- First pinion of a gear reducer: 13 Nm at 1,400 rpm, either direction, oil splashed.
- Datum: front end of the hollow shaft that carries it; mm ahead (+) or inside (−).
- Mates with a 104-tooth gear, axis 50 away: module 0.8, pressure angle 25°, right-hand helix 14.5°, shift −0.3, from +1 to +23. Wanted ratio about 6.1. Flanks are not ground.
- Carrying shaft: bore 12, 28 deep, with a keyway 4 wide that reaches 7.8 from the axis and runs 22 deep. The joint must hold without play and without a screw.
- Another shaft's end stands at +27.
- 5,000 a year.

A distance of 50 and the gear's data leave 17 teeth, left-hand. I shift them by +0.3, which thickens their roots and matches the gear's −0.3. The root circle is 12.5 across, too small to bore for a shaft, so teeth and shank are one piece of 16MnCr5, turned from bar, hobbed and carburised.

The teeth are 24 long and overlap the gear by 1 at each end, so small errors in axial position do not narrow the contact.

Straight flanks would not be enough: the pinion overhangs, and under load it bends and twists, so the rear ends of the teeth, next to the shank, would take most of the load. The hobbing therefore takes each flank back by a taper that grows from 0 at the front end to 0.018 at the rear, and by a crown of 0.003 at both ends of the mesh. The program gives both sizes for setting the hobbing machine, and draws the flanks without them.

The shank is 12.025 in a 12 bore, a press fit that removes play. Its last 5 mm are 11.9, so it enters straight and the 4 × 4 × 16 key finds its keyway before the press begins. The key alone would see 2,160 N / (12 × 1.5) = 120 MPa.

The weakest section is the grinding relief behind the teeth, 11.4 across. The 2.05 kN tooth force, 13 mm away, bends it with 183 MPa, which this steel carries.

The part in CadQuery (millimetres):

```python
"""Input pinion. z runs along its axis toward the end of the shank. The brief's datum is at z = 165, and ahead (+) is toward smaller z."""

from math import acos, atan, cos, degrees, pi, radians, sin, tan
import cadquery as cq

INPUT_Y, COUNTER_Y = 5, 55  # heights of the pinion's axis and of its gear's, 50 apart
M1, PINION_TEETH, WHEEL_TEETH, SHIFT1 = 0.8, 17, 104, 0.3
PRESSURE, BACKLASH = 25, 0.06
HELIX1 = degrees(acos(M1 * (PINION_TEETH + WHEEL_TEETH) / 2 / (COUNTER_Y - INPUT_Y)))
PINION = (M1, PINION_TEETH, SHIFT1, -HELIX1, 141, 165)
# The pinion bends and twists under load, so each flank is hobbed back: by the crown at both ends of the mesh,
# and by a taper that grows from 0 at the front end to this size at the rear, next to the shank; drawn straight
PINION_CROWN, PINION_TAPER = 0.003, 0.018
LEAD_UNDER = 0.1
SHANK_D = 12
SHANK_TIGHT = 0.025
SHANK_LEAD_Z = 183
SHANK_Z = 188
RELIEF_R = 1
RELIEF_H = 0.3
PINION_KEY = (4, 4, 16, 171, 2.5)


def radii(gear):
    """Root, pitch and tip radius."""
    module, teeth, shift, helix = gear[:4]
    pitch = module * teeth / 2 / cos(radians(helix))
    return pitch - module * (1.25 - shift), pitch, pitch + module * (1 + shift)


def twist(gear, z):
    """How far a tooth has turned at z."""
    return degrees((z - gear[4]) * tan(radians(gear[3])) / radii(gear)[1])


def polar(r, angle):
    return r * cos(angle), r * sin(angle)


def toothed(gear):
    """Helical involute teeth. They are left as hobbed, since the shop has no gear grinder"""
    module, teeth, shift, helix, z0, z1 = gear
    root, pitch, top = radii(gear)
    angle = atan(tan(radians(PRESSURE)) / cos(radians(helix)))
    base = pitch * cos(angle)

    def flank(r, side, turn):
        roll = acos(min(base / r, 1))
        half = (pi / 2 + 2 * shift * tan(radians(PRESSURE)) - BACKLASH / module) / teeth + tan(angle) - angle - tan(roll) + roll
        root_fillet = 0.06 * module / r * (r == root)
        return polar(r, turn + side * (half + root_fillet))

    steps = [root + (top - root) * k / 6 for k in range(7)]
    pitch_angle = 2 * pi / teeth
    section = cq.Workplane("XY", origin=(0, 0, z0)).moveTo(*flank(root, -1, 0))
    for k in range(teeth):
        turn = k * pitch_angle
        section = (
            section
            .spline([flank(r, -1, turn) for r in steps[1:]], includeCurrent=True)
            .threePointArc(polar(top, turn), flank(top, 1, turn))
            .spline([flank(r, 1, turn) for r in steps[-2::-1]], includeCurrent=True)
            .threePointArc(polar(root, turn + pitch_angle / 2), flank(root, -1, turn + pitch_angle))
        )
    return section.close().twistExtrude(z1 - z0, twist(gear, z1))


shank, lead = SHANK_D + SHANK_TIGHT, SHANK_D - LEAD_UNDER
pinion_profile = [
    (shank, PINION[5]),
    (shank, SHANK_LEAD_Z - 1),
    (lead, SHANK_LEAD_Z),
    (lead, SHANK_Z - 0.5),
    (SHANK_D - 1, SHANK_Z),
]
shaft = (
    cq.Workplane("XZ")
    .polyline([(0, PINION[5]), *[(d / 2, z) for d, z in pinion_profile], (0, SHANK_Z)])
    .close()
    .revolve(360, (0, 0), (0, 1))
)

# A round run-out for the grinding wheel beside the shoulder
relief = (
    cq.Workplane("XZ")
    .pushPoints([(SHANK_D / 2 - RELIEF_H + 2 * RELIEF_R, PINION[5] + RELIEF_R)])
    .slot2D(4 * RELIEF_R, 2 * RELIEF_R)
    .revolve(360, (0, 0), (0, 1))
)

key_width, key_height, key_length, key_z, key_depth = PINION_KEY
key = (
    cq.Workplane("YZ", origin=(SHANK_D / 2 - key_depth, 0, key_z + key_length / 2))
    .slot2D(key_length, key_width, 90)
    .extrude(key_height)
)

pinion = shaft.cut(relief).cut(key).union(toothed(PINION))

result = pinion
```
